This fork joins a folding rotor arm to the drone's frame. Datum: centre of the plane where the arm's 56 mm round socket face meets it; x outward, z up along the hinge pin.

The socket's knuckle is 24 mm thick plus two 1 mm bush flanges, with an 8 mm nose radius next to the base and a square corner at x 16, y 42. It turns at x 8, y 34 on an 8 mm pin, whose 12 mm head slides in the fork above it. The arm folds up to 101° toward +y. A 14 mm lock shaft turns at x 15, y −37. Pin and shaft suit 46 mm over the fork. The lock's lever, on top, catches on a 3 mm pin at x 4.

Behind is a flat seat with four M5 threads on a 44 mm circle, at 45, 140, 220 and 315° from y. A 23 mm harness way runs through the middle.

The rotor lifts 256 N, 694 mm out; the pin leans 15° from upright. Outdoors, wet. 1,000 a year.

The lift brings 256 × 0.694 = 178 N m, of which 172 N m bends the joint across the pin. The upper edge of the round face, 28 mm from the centre, takes the push; pin and lock then pull with 6.1 kN at most. If one upper ear bore half of that, its 6 × 9.7 mm beside the hole for the pin's head would see 53 MPa.

The fork is sawn from a 6061-T6 profile, and lugs, outline and cable way are milled. The ears stand 26.3 mm apart, which gives the knuckle 0.3 mm of play. Pin and lock holes are reamed in line through both ears.

The base is 10 mm thick. Counterbores of 5.4 mm sink the M5 heads below the face, so that the socket seats flat. A 1.4 mm relief clears the knuckle, whose nose would otherwise rub on the base as it swings, and whose square corner would stop the fold at 90°. At 101° that corner is 1.38 mm below the face, so the relief's floor stops the arm there. The harness hole is 26 mm, with a 2 mm chamfer where the wires bend.

The part in build123d (millimetres):

```python
"""Hinge fork LH."""

import math
from collections import namedtuple
from build123d import *

Bore = namedtuple("Bore", "at along d depth thread reamed sink", defaults=(0, False, 0))
PITCH = {3: 0.5, 4: 0.7, 5: 0.8, 6: 1.0}
CLOSE_M5 = 5.3
AFT = (-1, 0, 0)
CABLE_WAY = 26
JOINT_D, FORK_T, FORK_PCD, FORK_RELIEF, FORK_CHAMFER = 56, 10, 44, 1.4, 2
FORK_SCREW_ANGLES = (45, 140, -140, -45)  # uneven, so that the fork fits one way only
PIN_X = 8
PIN_Y = 34
PIN_D = 8
PIN_HEAD_D = 12
LUG_R = 9
LUG_Z = 23
KNUCKLE_R = 8
KNUCKLE_Z = 12
BUSH_FLANGE = (15, 1)
END_PLAY = 0.3
LOCK_AT = (15, -37)
LOCK_D = 14
LOCK_LUG_R = 11
CATCH_PIN, CATCH_PIN_R, CATCH_PIN_PROUD = (3, 8), 11, 2


def polar(r, angle):
    return r * math.cos(math.radians(angle)), r * math.sin(math.radians(angle))


def facing(at, out):
    """The place of a screw, nut or washer whose +z points along out."""
    return Plane(at, z_dir=out).location


def rod(at, along, d, length):
    return Solid.make_cylinder(d / 2, length, Plane(at, z_dir=along))


def block(xs, ys, zs):
    return Solid.make_box(*(abs(b - a) for a, b in (xs, ys, zs)), Plane((min(xs), min(ys), min(zs))))


def outline(points, radius=0):
    area = sum(a[0] * b[1] - a[1] * b[0] for a, b in zip(points, [*points[1:], points[0]]))
    with BuildSketch() as sketch:
        Polygon(*(points if area > 0 else points[::-1]), align=None)
        if radius:
            fillet(sketch.vertices(), radius)
    return sketch.sketch


def turned(profile, axis="Z"):
    """A solid of revolution from (diameter, place along the axis) points."""
    with BuildPart() as part:
        with BuildSketch(Plane.XZ):
            add(outline([(d / 2, s) if axis == "Z" else (s, d / 2) for d, s in profile]))
        revolve(axis=Axis.Z if axis == "Z" else Axis.X)
    return part.part


def drilled(bores):
    """What drills, taps and countersinks take out."""
    cuts = []
    for b in bores:
        core = b.d - PITCH[b.d] if b.thread else b.d
        mouth = [(b.sink, 0), (b.d, (b.sink - b.d) / 2)] if b.sink else [(b.d, 0)]
        rest = [(b.d, b.thread), (core, b.thread), (core, b.depth)] if 0 < b.thread < b.depth else [(b.d, b.depth)]
        cuts.append(facing(b.at, b.along) * turned([(0, 0), *mouth, *rest, (0, b.depth + 0.3 * core)]))
    return cuts


def fork_screws(roll=0):
    return [polar(FORK_PCD / 2, roll + angle) for angle in FORK_SCREW_ANGLES]


LUG_GAP = KNUCKLE_Z + BUSH_FLANGE[1]
FORK_YS = (LOCK_AT[1] - LOCK_LUG_R, PIN_Y + LUG_R)
FORK_SINK = (9.5, 5.4)  # counterbores for ISO 4762 M5
FORK_BORES = [Bore((0, y, z), AFT, CLOSE_M5, FORK_T + 1) for y, z in fork_screws()]


def lug_bores(hand):
    """For the hinge pin and its head, the lock and its catch. Two hands keep the levers of the side arms on top."""
    top, down = hand * LUG_Z, (0, 0, -hand)
    return [Bore((PIN_X, PIN_Y, top), down, PIN_D, 2 * LUG_Z + 2, reamed=True), Bore((PIN_X, PIN_Y, top), down, PIN_HEAD_D, LUG_Z - LUG_GAP + 2, reamed=True),
            Bore((*LOCK_AT, top), down, LOCK_D, 2 * LUG_Z + 2, reamed=True),
            Bore((LOCK_AT[0] - CATCH_PIN_R, LOCK_AT[1], top), down, CATCH_PIN[0], CATCH_PIN[1] - CATCH_PIN_PROUD + 1, reamed=True)]


def lug_faces(hand):
    return -hand * LUG_GAP, hand * (LUG_GAP + END_PLAY)


def fork_relief():
    """Room for the knuckle; its floor is the stop of the fold."""
    with BuildSketch() as sketch:
        with Locations((PIN_Y - KNUCKLE_R, 0)):
            RectangleRounded(4 * KNUCKLE_R, 2 * LUG_GAP - 0.8, 6.5, align=(Align.MIN, Align.CENTER))
    return sketch.sketch


def fork_section():
    with BuildSketch() as sketch:
        with Locations((0, FORK_YS[1])):
            Rectangle(FORK_T, FORK_YS[1] - FORK_YS[0], align=Align.MAX)
        for (x, y), radius in (((PIN_X, PIN_Y), LUG_R), (LOCK_AT, LOCK_LUG_R)):
            with Locations((x, y)):
                Circle(radius)
                Rectangle(x, 2 * radius, align=(Align.MAX, Align.CENTER))
    return sketch.sketch


def fork_outline():
    with BuildSketch() as sketch:
        Circle(JOINT_D / 2)
        with Locations((sum(FORK_YS) / 2, 0)):
            Rectangle(FORK_YS[1] - FORK_YS[0], 2 * LUG_Z)
        fillet(sketch.vertices().filter_by(lambda v: abs(v.X) < JOINT_D / 2), 8)
    return sketch.sketch


hand = 1

with BuildPart() as part:
    extrude(fork_section(), JOINT_D / 2 + 1, both=True)
    with BuildSketch(Plane.YZ):
        add(fork_outline())
        Circle(CABLE_WAY / 2, mode=Mode.SUBTRACT)
    extrude(amount=JOINT_D, both=True, mode=Mode.INTERSECT)
    add(block((0, JOINT_D), (-JOINT_D, JOINT_D), lug_faces(hand)), mode=Mode.SUBTRACT)
    with BuildSketch(Plane.YZ):
        add(fork_relief())
    extrude(amount=-FORK_RELIEF, mode=Mode.SUBTRACT)
    chamfer(part.edges().filter_by(GeomType.CIRCLE).filter_by(lambda e: abs(e.radius - CABLE_WAY / 2) < 0.01).sort_by(Axis.X)[-1], FORK_CHAMFER)
    add([rod((0, y, z), AFT, *FORK_SINK) for y, z in fork_screws()], mode=Mode.SUBTRACT)
    for cut in drilled([*lug_bores(hand), *FORK_BORES]):
        add(cut, mode=Mode.SUBTRACT)

result = part.part
```
